Design the finger grip of the screw that locks a quadcopter's folding arm. The M6 screw stands out 10 mm from a flat face and ends in a 4 mm square, 5.7 mm long; a washer and small screw on its end will hold the grip. A spring of 8.4 mm outside diameter lies round the screw on that face, 4.5 mm long when pressed, and throws the grip out once the thread lets go. Clamping with 400 N takes about 0.6 N m, by hand, outdoors. The next grip is 43 mm away, and crews must see at a glance where the locks are. 800 a year.

0.6 N m is too much for a small round knob between two fingers, so this one has a lever. It reaches 15 mm from the axis; pushed 13 mm out, it needs about 46 N. Two neighbouring levers take 30 of the 43 mm between them, so they never touch.

The knob is milled from 6061 and anodised red, so that it stands out. A barrel, 13 mm in diameter and 6.5 mm high, carries the lever, which is 4.4 mm wide and 3.5 mm high and runs into a 7.4 mm hub through fillets. Underneath, a pocket of 9 x 4.5 mm swallows the pressed spring, so the barrel's rim clamps directly on the face. The square hole is broached to 4.1 mm, for an easy fit on the screw. The total height is 10 mm, flush with the screw's end.

The part in build123d (millimetres):

```python
"""Latch knob. Lever that turns the stud, the M6 locking screw. It can only go tight with the stud in its thread; otherwise it spins, and stands 6 mm off the flat face."""

from build123d import *

STUD_SQUARE = 4
KNOB_D, KNOB_L, KNOB_BARREL, KNOB_HUB, KNOB_POCKET, LEVER = 13, 10, 6.5, 7.4, (9, 4.5), (15, 4.4)
LOW, HIGH = (Align.CENTER, Align.CENTER, Align.MIN), (Align.CENTER, Align.CENTER, Align.MAX)


def bore(plane, spots, d, depth, tip=False):
    """Inside BuildPart: holes that go down from a plane; tip leaves the drill's point."""
    with Locations(*[plane.location * Pos(*spot) for spot in spots]):
        Cylinder(d / 2, depth, align=HIGH, mode=Mode.SUBTRACT)
        if tip:
            with Locations((0, 0, -depth)):
                Cone(0, d / 2, 0.3 * d, align=HIGH, mode=Mode.SUBTRACT)


def top(z):
    return Plane.XY.offset(z)


def under(z):
    """Looks up at a face at z; x stays, y turns round."""
    return Plane((0, 0, z), (1, 0, 0), (0, 0, -1))


CENTRE = [(0, 0)]
KNOB_SQUARE = STUD_SQUARE + 0.1

with BuildPart() as part:
    Cylinder(KNOB_D / 2, KNOB_BARREL, align=LOW)
    with BuildSketch(top(KNOB_BARREL)) as lever:
        Circle(KNOB_HUB / 2)
        with Locations((LEVER[0] / 2, 0)):
            SlotOverall(LEVER[0], LEVER[1])
        fillet([v for v in lever.vertices() if 0 < v.X < KNOB_HUB / 2], 2.6)
    extrude(amount=KNOB_L - KNOB_BARREL)
    bore(under(0), CENTRE, *KNOB_POCKET)
    Box(KNOB_SQUARE, KNOB_SQUARE, KNOB_L, align=LOW, mode=Mode.SUBTRACT)

result = part.part
```
